End cover of a 350 bar piston pump; it carries oil in and out. Datum: joint face and shaft axis, y toward the pressure port, z up, mm.
- Housing: M16 screws at (±72, 143) and (±84, -106); 8 mm dowels at (-93, 108) and (99, -80), spacing scatter 0.1. Separating force 130 kN.
- Bearing 62 outside, seated 20 deep; shaft end 21 deep.
- Valve plate: kidneys 10 wide on radius 51, centre-line arcs 132° (suction, centred at 182° from y) and 126° (pressure, at 5°); 6 mm pin at z 64.
- Posts: M33 x 2 at z 109.5 (servo oil), M27 x 2 at z -96 (outlet oil).
- Sides: 2 1/2 inch ISO 6162-1 suction, 1 1/4 inch ISO 6162-2 pressure.
- Control block on top at z 183: M5 on 34 x 80, centred 31.5 behind the joint. Servo oil at y 0 and drain at y 30, both 31.5 behind; outlet oil at y 18, 40.5 behind.
- M14 gauge port per side.
- 2,000 a year.

The passages curve from kidney to port, so they must be cored. I cast the cover in ductile iron in sand, 71 mm thick. The kidneys are cored 6 mm wide and milled to 10, which removes core shift where the valve plate needs a true edge.

Pressure tries to spread the long pressure kidney. Two bridges about 16 mm wide tie its walls, and the gallery behind is 20 × 22 mm with 9 mm corners, so nearly round. I estimate 207 MPa at 350 bar, still to be tested.

The suction flange needs a seat 86 mm across, wider than the cover, so a lip stands out on both sides of that port. One dowel has a reamed hole. The other also has a slot 8 × 9 mm that points at the first and takes up the spacing scatter. Recesses 22 mm deep in the back even out the walls.

CAD program (CadQuery, mm):

```python
"""Port cover. x runs along the shaft from the pump's mounting face, so the joint face lies at x = 217; y and z start at the shaft axis."""

import cadquery as cq
import math

AXIS_HEIGHT = 135
DRAFT = 1.2
PIN_GRIP = 0.03  # undersize reamer for the pressed valve plate pin
JOINT_X = 217
HALF_WIDTH = 110
REAR_TOP = [(0, 178), (95, 171, 5)]
REAR_FOOT = [(HALF_WIDTH, -104, 8), (94, -131, 8), (0, -AXIS_HEIGHT)]
REAR_BEARING_D, REAR_BEARING_X = 62, 237  # ISO 15, NJ 2305: the barrel slides off over its inner ring
BEARING_GRIP = 0.02  # m5 on the shaft, N7 in the castings; the bearings have C3 clearance for it
REAR_BORE_D = REAR_BEARING_D - BEARING_GRIP
COVER_T, PORT_Y, PORT_PAD_Z = 71, 139, 62
BACK_X, PORT_X = JOINT_X + COVER_T, JOINT_X + COVER_T / 2
PAD_Z, PAD_L, PAD_W = 183, 58, 104
SUCTION_D, SUCTION_BOLTS = 56, (50.8, 88.9)  # ISO 6162-1, 2 1/2 inch
PRESSURE_D, PRESSURE_BOLTS = 31, (31.8, 66.7)  # ISO 6162-2, 1 1/4 inch
COVER_SCREWS = [(s * y, z) for y, z in ((72, 143), (84, -106)) for s in (-1, 1)]
COVER_DOWELS, COVER_DOWEL_D = [(-93, 108), (99, -80)], 8
DOWEL_SLOT_ROOM, DOWEL_SLOT_DEPTH = 0.5, 13  # the second dowel stands in a slot that points at the first, with this room each way
COVER_SCREW_SINK, RECESS_DEPTH = 16, 22
GALLERY_W, SUCTION_CHAMBER = 20, [(-8, 58), (-102, 46, 18), (-102, -46, 18), (-8, -58)]
SUCTION_DEPTH = 44
LIP_D, LIP_Y, LIP_HALF = 86, 122, 25  # seat for the suction flange's head and O-ring
CORED_KIDNEY_W, KIDNEY_DEPTH = 6, 28  # cored narrow, then milled
GALLERY_DEPTH, GALLERY_FILLET, THROAT_ANGLE = 22, 9, 30  # the pressure gallery is all but round, and a cone leads from it to the port
COVER_BRIDGE_ARC = 30  # two bridges tie the walls of the pressure kidney together
GAUGE_PORTS, SERVO_PLUG_Z = [(-80, 34), (80, 0)], 122  # inlet and outlet
KIDNEY_R = 51
KIDNEY_W = 10
VALVE_PIN_R = 64
PORT_ARC = 136
PRESSURE_DELAY = 10
SUCTION_DELAY = 4
SHAFT_TAIL_X = 238
SERVO_ARM = 109.5
SERVO_Z = SERVO_ARM
SERVO_STUD = 33
POST_STUD_L = 22
BIAS_Z = -96
BIAS_FEED_X, BIAS_FEED_W = 250, 12
BLOCK_X = 248.5
BLOCK_SCREWS = [(x, y) for x in (-17, 17) for y in (-40, 40)]
CONTROL_PORTS = {"pressure": (9, 18), "servo": (0, 0), "drain": (0, 30)}
LARGE_STUD = 27
STUD_PITCH = 2
STUD_NECK_L = 4
LEAD_L = 1  # 30 degree entry cones for the posts' O-rings
LEAD = LEAD_L * math.tan(math.radians(30))
POINT = 0.18
REAM_STOCK = 0.2
REAM_ROOM = 0.5
WAYS = {"+X": (1, 0, 0), "-X": (-1, 0, 0), "+Y": (0, 1, 0), "-Y": (0, -1, 0), "+Z": (0, 0, 1), "-Z": (0, 0, -1)}


def polar(r, angle):
    return r * math.cos(math.radians(angle)), r * math.sin(math.radians(angle))


def corners(w, h):
    return [(sx * w / 2, sy * h / 2) for sx, sy in ((-1, 1), (1, -1), (1, 1), (-1, -1))]


def drilled(mouths, way, d, depth, tap=None, sink=None, ream=False, lead=False, point=POINT):
    """What the drills, taps and counterbores of these holes take away."""
    steps = [(s[0], s[-1]) for s in (sink, tap) if s] + [(d, depth)]
    if ream:
        steps.append((d - REAM_STOCK, depth + REAM_ROOM))
    tops = [0] + [bottom for _, bottom in steps]
    outline = [(size / 2, z) for (size, bottom), top in zip(steps, tops) for z in (top, bottom)]
    if lead:
        outline[:1] = [(outline[0][0] + LEAD, 0), (outline[0][0], LEAD_L)]
    tip = (0, tops[-1] + point * steps[-1][0])
    tool = cq.Workplane("XZ").polyline([(0, 0), *outline, tip]).close().revolve(360, (0, 0, 0), (0, 1, 0))
    return [tool.val().moved(cq.Plane(mouth, None, WAYS[way]).location) for mouth in mouths]


def stud_port(mouth, way, d, depth, length, point=POINT):
    return drilled([mouth], way, d - STUD_PITCH, depth, (d, STUD_PITCH, length + 3), (d + 0.2, STUD_NECK_L), lead=True, point=point)


PAD_MOUTHS = {name: (BLOCK_X + x, y, PAD_Z) for name, (x, y) in CONTROL_PORTS.items()}
DOWEL_SLOT_END = cq.Vector(COVER_DOWELS[1]) + (cq.Vector(COVER_DOWELS[0]) - cq.Vector(COVER_DOWELS[1])).normalized() * DOWEL_SLOT_ROOM
COVER_HOLES = {
    "cover screws": drilled([(BACK_X, y, z) for y, z in COVER_SCREWS], "-X", 17.5, COVER_T, sink=(26, COVER_SCREW_SINK)),
    "gauge ports": drilled([(BACK_X, y, z) for y, z in GAUGE_PORTS], "-X", 12.5, 22, (14, 1.5, 18)),
    "servo gallery": drilled([(BACK_X, 0, SERVO_PLUG_Z)], "-X", 5, 40),
    "servo gallery plug": drilled([(BACK_X, 0, SERVO_PLUG_Z)], "-X", 9, 14, (10, 1, 10)),
    "bias post": stud_port((JOINT_X, 0, BIAS_Z), "+X", LARGE_STUD, 31, POST_STUD_L),
    "valve plate pin": drilled([(JOINT_X, 0, VALVE_PIN_R)], "+X", 6 - PIN_GRIP, 10, ream=True),
    "control drain": drilled([(JOINT_X, CONTROL_PORTS["drain"][1], SERVO_PLUG_Z)], "+X", 5, BLOCK_X - JOINT_X + 3),
    "servo and drain feeds": drilled([PAD_MOUTHS["servo"], PAD_MOUTHS["drain"]], "-Z", 5.5, PAD_Z - SERVO_PLUG_Z + 2),
    "compensator screws": drilled([(BLOCK_X + x, y, PAD_Z) for x, y in BLOCK_SCREWS], "-Z", 4.2, 17, (5, 0.8, 14)),
    "suction flange": drilled([(PORT_X + x, -PORT_Y, z) for x, z in corners(*SUCTION_BOLTS)], "+Y", 10.2, 26, (12, 1.75, 22)),
    "pressure flange": drilled([(PORT_X + x, PORT_Y, z) for x, z in corners(*PRESSURE_BOLTS)], "-Y", 10.2, 29, (12, 1.75, 25)),
    "dowels": drilled([(JOINT_X, y, z) for y, z in COVER_DOWELS], "+X", COVER_DOWEL_D, COVER_T + 0.5, ream=True),
    "pressure feed": drilled([PAD_MOUTHS["pressure"]], "-Z", 5, PAD_Z - KIDNEY_R),
    "servo post": stud_port((JOINT_X, 0, SERVO_Z), "+X", SERVO_STUD, 33, POST_STUD_L, point=0),
}


def across(x):
    """Workplane across the shaft."""
    return cq.Workplane("YZ", origin=(x, 0, 0))


def rounded(points):
    """Face inside corners (u, v) or (u, v, radius)."""
    sketch = cq.Sketch().polygon([p[:2] for p in [*points, points[0]]])
    for u, v, radius in (p for p in points if len(p) == 3):
        sketch = sketch.vertices(cq.selectors.NearestToPointSelector((u, v, 0))).fillet(radius).reset()
    return sketch


def both_sides(half):
    return [*half, *[(-u, *rest) for u, *rest in reversed(half) if u]]


def kidney(x, middle, arc, width):
    """Curved slot on the port circle."""
    start, end = middle - arc / 2, middle + arc / 2
    outer, inner = KIDNEY_R + width / 2, KIDNEY_R - width / 2
    return (
        across(x)
        .moveTo(*polar(outer, start))
        .threePointArc(polar(outer, middle), polar(outer, end))
        .tangentArcPoint(polar(inner, end), relative=False)
        .threePointArc(polar(inner, middle), polar(inner, start))
        .tangentArcPoint(polar(outer, start), relative=False)
        .close()
    )


def slot(x, center, end, width):
    """Straight slot from its center and the center of one end."""
    half = end - center
    angle = math.degrees(math.atan2(half.y, half.x))
    return cq.Workplane("YZ", origin=(x, center.x, center.y)).slot2D(2 * half.Length + width, width, angle)


def cover_casting(stock=3):
    """The cover as cast, parted at its joint face."""
    pad_y = PORT_Y + stock + 1
    front = JOINT_X - stock
    port_pad = [(HALF_WIDTH - 1, 84, 20), (122, PORT_PAD_Z + 2, 5), (pad_y, PORT_PAD_Z), (pad_y, -PORT_PAD_Z), (122, -PORT_PAD_Z - 2, 5), (HALF_WIDTH, -84, 20)]

    seat, fall = -LIP_Y - 2, LIP_D * math.tan(math.radians(DRAFT))
    lip = (
        cq.Workplane("XY", origin=(0, 0, -LIP_D))
        .polyline([(front - LIP_D, -pad_y), (front + LIP_D, -pad_y), (front + LIP_D, seat - fall), (front, seat), (front - LIP_D, seat - fall)])
        .close()
        .extrude(2 * LIP_D)
        .intersect(cq.Workplane("XZ", origin=(PORT_X, 0, 0)).circle(LIP_D / 2).extrude(2 * pad_y))
    )

    body = (
        across(front)
        .placeSketch(rounded(both_sides([*REAR_TOP, *port_pad, *REAR_FOOT])[::-1]))
        .extrude(COVER_T + 3 * stock, taper=DRAFT)
        .intersect(across(front).rect(4 * pad_y, 4 * pad_y).extrude(COVER_T + 2 * stock))
    )

    lean, end = PAD_L * math.tan(math.radians(DRAFT)), JOINT_X + PAD_L
    pad = (
        cq.Workplane("XY", origin=(0, 0, PAD_Z + stock))
        .placeSketch(rounded([(front, -PAD_W / 2), (end, lean - PAD_W / 2, 4), (end, PAD_W / 2 - lean, 4), (front, PAD_W / 2)]))
        .extrude(-20)
    )
    pad_foot = cq.selectors.BoxSelector((JOINT_X, -PAD_W / 2, REAR_TOP[1][1] + 1), (end + 1, PAD_W / 2, REAR_TOP[0][1] - 1))
    body = body.union(pad).edges(pad_foot).fillet(4)

    recesses = (  # recesses that even out the walls
        across(BACK_X - RECESS_DEPTH)
        .placeSketch(cq.Sketch().push([(0, -88), (0, 88)]).rect(116, 40).reset().vertices().fillet(12).reset())
        .extrude(RECESS_DEPTH + stock, taper=-8)
        .faces("<X")
        .edges()
        .fillet(6)
    )
    return body.cut(recesses).union(lip)


def bias_feed():
    """Cored leg from the end of the pressure gallery to the bias post."""
    start, end = cq.Vector(polar(KIDNEY_R, -PORT_ARC / 2)), cq.Vector(0, BIAS_Z)
    return (
        slot(BIAS_FEED_X - BIAS_FEED_W / 2, (start + end) * 0.5, end, BIAS_FEED_W)
        .extrude(BIAS_FEED_W)
        .faces("|X")
        .edges()
        .fillet(3)
    )


def late(middle, arc, delay):
    """Middle and arc of a window whose leading end is set back."""
    return middle + delay / 2, arc - delay


def bridged(middle, arc, bridge):
    """The three windows that two bridges make of one."""
    window = (arc - 2 * bridge) / 3
    return [(middle + k * (window + bridge), window) for k in (-1, 0, 1)]


SUCTION_KIDNEYS = [late(180, PORT_ARC, SUCTION_DELAY)]
PRESSURE_KIDNEYS = bridged(*late(0, PORT_ARC, PRESSURE_DELAY), COVER_BRIDGE_ARC)
COVER_WINDOWS = SUCTION_KIDNEYS + PRESSURE_KIDNEYS


def suction_passage():
    """Cored suction passage from its kidney to its port."""
    chamber = rounded(SUCTION_CHAMBER).circle(KIDNEY_R - GALLERY_W / 2, mode="s").reset().vertices(">X").fillet(5).reset()
    passage = across(PORT_X - SUCTION_DEPTH / 2).placeSketch(chamber).extrude(SUCTION_DEPTH).faces("|X").edges().fillet(3)
    for middle, arc in SUCTION_KIDNEYS:
        passage = passage.union(kidney(JOINT_X, middle, arc, CORED_KIDNEY_W).extrude(COVER_T / 2))
    port = cq.Workplane("XZ", origin=(PORT_X, -KIDNEY_R, 0)).circle(SUCTION_D / 2).extrude(PORT_Y - KIDNEY_R)
    return passage.union(port)


def pressure_passage():
    """Cored pressure passage from its kidney to its port."""
    throat = GALLERY_W / 2
    passage = (
        kidney(PORT_X - GALLERY_DEPTH / 2, 0, PORT_ARC, GALLERY_W)
        .extrude(GALLERY_DEPTH)
        .faces("|X")
        .edges()
        .fillet(GALLERY_FILLET)
    )
    for middle, arc in PRESSURE_KIDNEYS:
        passage = passage.union(kidney(JOINT_X, middle, arc, CORED_KIDNEY_W).extrude(COVER_T / 2))
    port = cq.Workplane("XZ", origin=(PORT_X, PORT_Y, 0)).circle(PRESSURE_D / 2).extrude(PORT_Y - KIDNEY_R - throat)
    cone = cq.Solid.makeCone(
        PRESSURE_D / 2,
        PRESSURE_D / 2 - throat * math.tan(math.radians(THROAT_ANGLE)),
        throat,
        cq.Vector(PORT_X, KIDNEY_R + throat, 0),
        cq.Vector(0, -1, 0),
    )
    return passage.union(port).union(cq.Workplane(obj=cone)).union(bias_feed())


TAIL_ROOM_D, TAIL_ROOM_X = 54, SHAFT_TAIL_X + 2

# both faces, port pads and control pad
machined = (
    cq.Workplane("XY", origin=(PORT_X, 0, PAD_Z))
    .rect(COVER_T, 2 * PORT_Y)
    .extrude(-400)
    .union(cq.Workplane("XY", origin=(PORT_X, -PORT_Y, 0)).box(2 * LIP_D, PORT_Y - LIP_Y, 2 * LIP_HALF, centered=(True, False, True)))
)

part = cover_casting().intersect(machined)
part = part.cut(suction_passage()).cut(pressure_passage())
for middle, arc in COVER_WINDOWS:
    part = part.cut(kidney(JOINT_X, middle, arc, KIDNEY_W).extrude(KIDNEY_DEPTH))
part = part.cut(slot(JOINT_X, cq.Vector(COVER_DOWELS[1]), DOWEL_SLOT_END, COVER_DOWEL_D).extrude(DOWEL_SLOT_DEPTH))
for d, x in ((REAR_BORE_D, REAR_BEARING_X), (TAIL_ROOM_D, TAIL_ROOM_X)):
    part = part.cut(across(JOINT_X).circle(d / 2).extrude(x - JOINT_X))
for tools in COVER_HOLES.values():
    for tool in tools:
        part = part.cut(cq.Workplane(obj=tool))

result = part
```
